- Winds two 0.5 mm braided tendons that close two fingers of a glove.
- Each tendon: 44 mm of travel in 630 degrees, 45 N in use. At the unwound stop, 1.75 turns stay on the core. Either may take the whole 105 N. Each ends in a 1.8 x 4 mm crimp, with its tail knotted behind it.
- Datum: the end toward the motor, on the axis.
- Bearings: a 12 mm bush from 2.5 to 6.5 mm; a 3 mm bush from 15.3 to 19.3 mm.
- Tendons leave sideways at 8.3 and 11.8 mm.
- Housing bore: 12.4 mm, opening to 15.4 mm from 13.4 mm on. A fixed wall stands at 15.3 mm.
- Drive: a brass ring, 8.4 to 11.4 mm in diameter, with six face dogs 3.5 mm high and 18 degrees wide, flanks leaning 10 degrees. They reach 3.1 mm past the datum, and pull out under load.
- Stop: a 2 mm ball at 5 mm radius runs in a 315 degree race in the fixed wall.
- 200 a year.

Travel sets the winding radius: 44 mm over 630 degrees (11 rad) is 4 mm, so the core is 7.5 mm for a 0.5 mm line. All diameters share one axis, which suits turning from bar. Stainless 303 cuts cleanly and runs well in bronze.

The grooves are 2 mm wide. At full wind a tendon makes 3.5 turns, so up to four strands lie side by side: 4 x 0.5 = 2 mm, which just fills the groove in one layer. Whether the line ever climbs is to be tested. The flanges run 0.22 mm from the housing bore, too little for slack line to slip through.

Each tendon passes through the core in a 1 mm hole. Its crimp and its knot sit in a pocket, below the winding. The knot is about three lines thick, 1.5 mm: in a pocket 4.3 mm deep, which suits the crimp alone, it would stand 1.2 mm up under the winding. Crimp and knot take 5.5 mm, and the taut line crosses the pocket 0.2 mm below the core's surface. So the pocket is 6 mm deep, which leaves the knot 0.3 mm of room and at least 0.8 mm of steel under the crimp.

The loaded braid bends over the rims of the pocket and of the hole's other mouth, and sharp rims would fray it, so both are rounded to 0.3 mm. The pocket comes within 0.05 mm of the groove's walls, so its rounding runs out into them and is finished by hand.

Six dogs are milled in the motor end to match the ring. Their pointed tips turn the free spool into mesh. A 15 mm collar at the other end carries the spool's 315 degree ball race, which brings the travel to 630 degrees.

CAD program (CadQuery, mm):

```python
"""Spool."""

import math
import cadquery as cq

SPOOL_RANGE = (-90, 540)
CRIMP_D = 1.8
CRIMP_L = 4
EDGE_BREAK = 0.3
DOGS, DOG_BORE, DOG_H, DOG_SHOULDER, DOG_ANGLE, DOG_FLANK, DOG_ROOT, DOG_CLEAR = 6, 8.4, 3.5, 2.6, 18, 10, 1, 0.4
DRUM_D, JOURNAL_L, CORE_D, GROOVE_W, MID_FLANGE, END_FLANGE, COLLAR_D, COLLAR_T, PIN_D, PIN_L = 12, 7.3, 7.5, 2, 1.5, 0.8, 15, 1.5, 3, 3.8
TENDON_HOLE = 1
END_PLAY = 0.2
RUNNING = 0.04
STOP_HOLE = CRIMP_D + 0.1
KNOT, RIM = 1.5, 0.3  # the knot behind each crimp, and the radius of the rims over which the tendons bend
STOP_DEPTH = CRIMP_L + KNOT + 0.5
BALL_D, RACE_R, RACE_PLAY = 2, 5, 0.05  # the spool's end stop: a ball that lies half in a race of the spool and half in one of the fixed wall
GROOVES = {"middle": JOURNAL_L + GROOVE_W / 2, "index": JOURNAL_L + MID_FLANGE + 1.5 * GROOVE_W}
COLLAR_AT = JOURNAL_L + 2 * GROOVE_W + MID_FLANGE + END_FLANGE
DRUM_END = COLLAR_AT + COLLAR_T


def race_ends(piece):
    """Between which angles the stop ball can run in the "spool" or the "fitting", which is the fixed wall: each race gives half of the spool's travel."""
    return sorted(end / 2 * (1 if piece == "spool" else -1) for end in SPOOL_RANGE)


def race(piece, z):
    start, end = race_ends(piece)
    radius = BALL_D / 2 + RACE_PLAY
    way = cq.Workplane("XZ").moveTo(RACE_R, z).circle(radius).revolve(end - start, (0, 0, 0), (0, 1, 0))
    for angle, outward in ((0, -1), (end - start, 1)):
        cap = cq.Workplane(cq.Plane((RACE_R, 0, z), (0, 0, 1), (0, outward, 0))).sphere(radius, angle1=0)
        way = way.union(cap.rotate((0, 0, 0), (0, 0, 1), angle))
    return way.rotate((0, 0, 0), (0, 0, 1), start)


def dog_flank():
    """A dog's side, across from the radius on which it bears and up from its root: the foot, the shoulder and the point."""
    across = lambda z: ((DOG_H + DOG_CLEAR) / 2 - z) * math.tan(math.radians(DOG_FLANK))
    return [(across(0), 0), (across(DOG_SHOULDER), DOG_SHOULDER), (across(DOG_SHOULDER) - (DOG_H - DOG_SHOULDER), DOG_H)]


def dog_gap():
    """The room between two dogs, centred on X, from their root upward."""
    foot, shoulder, point = dog_flank()
    half, top = 180 / DOGS - DOG_ANGLE / 2, (point[0] - 0.5, DOG_H + 0.5)
    side = (
        cq.Workplane("YZ")
        .polyline([foot, (DRUM_D / 2, 0), (DRUM_D / 2, top[1]), top, shoulder])
        .close()
        .extrude(DRUM_D)
        .edges("|X and <Z")
        .edges("<Y")
        .fillet(DOG_ROOT)
        .rotate((0, 0, 0), (0, 0, 1), -half)
    )
    half_space = cq.Workplane("XZ").rect(4 * DRUM_D, 4 * DRUM_D).extrude(DRUM_D)
    return side.intersect(half_space).mirror("XZ", union=True)


def spool_profile():
    """Radius and height of the spool's outline, from its dogs to its pin."""
    drum, pin, collar, core = (DRUM_D - RUNNING) / 2, (PIN_D - RUNNING) / 2, COLLAR_D / 2, CORE_D / 2
    grooves = [p for z in GROOVES.values() for p in ((drum, z - GROOVE_W / 2), (core, z - GROOVE_W / 2), (core, z + GROOVE_W / 2), (drum, z + GROOVE_W / 2))]
    return [(drum - EDGE_BREAK, 0), (drum, EDGE_BREAK), *grooves, (drum, COLLAR_AT), (collar, COLLAR_AT), (collar, DRUM_END), (pin, DRUM_END),
            (pin, DRUM_END + PIN_L - EDGE_BREAK), (pin - EDGE_BREAK, DRUM_END + PIN_L)]


drill_point, gap, stop = STOP_HOLE / 2 / math.tan(math.radians(59)), dog_gap(), race("spool", DRUM_END + END_PLAY / 2)

# the core is rounded before it joins the flanges, for its rims run out into the grooves' walls
core = (
    cq.Workplane(cq.Plane((0, 0, JOURNAL_L - 1), (0, 1, 0), (0, 0, 1)))  # turned, so that its seam clears the holes
    .circle(CORE_D / 2)
    .extrude(COLLAR_AT - JOURNAL_L + 1)
)
stop_end = STOP_DEPTH - CORE_D / 2
for z in GROOVES.values():
    # each tendon passes through the core
    tendon = cq.Workplane("ZY", origin=(DRUM_D / 2, 0, z)).circle(TENDON_HOLE / 2).extrude(DRUM_D)
    # its crimp and knot are sunk in one side
    sink = (
        cq.Workplane("XZ", origin=(0, 0, z))
        .polyline([(-CORE_D / 2 - 1, 0), (stop_end + drill_point, 0), (stop_end, STOP_HOLE / 2), (-CORE_D / 2 - 1, STOP_HOLE / 2)])
        .close()
        .revolve(360, (0, 0, 0), (1, 0, 0))
    )
    core = core.cut(tendon).cut(sink)
core = core.edges("%BSPLINE").fillet(RIM)

spool = (
    cq.Workplane("XZ")
    .polyline([(0, 0), *spool_profile(), (0, DRUM_END + PIN_L)])
    .close()
    .revolve(360, (0, 0, 0), (0, 1, 0))
    .cut(cq.Workplane("XY").circle(DOG_BORE / 2).extrude(DOG_H))
)
gap = gap.rotate((0, 0, 0), (1, 0, 0), 180).translate((0, 0, DOG_H))
for i in range(DOGS):
    spool = spool.cut(gap.rotate((0, 0, 0), (0, 0, 1), i * 360 / DOGS))
spool = spool.cut(stop)
for z in GROOVES.values():  # the drilled core takes the place of the plain one
    spool = spool.cut(cq.Workplane("XY", origin=(0, 0, z - GROOVE_W / 2)).circle(DRUM_D / 2).extrude(GROOVE_W))

result = spool.union(core)
```
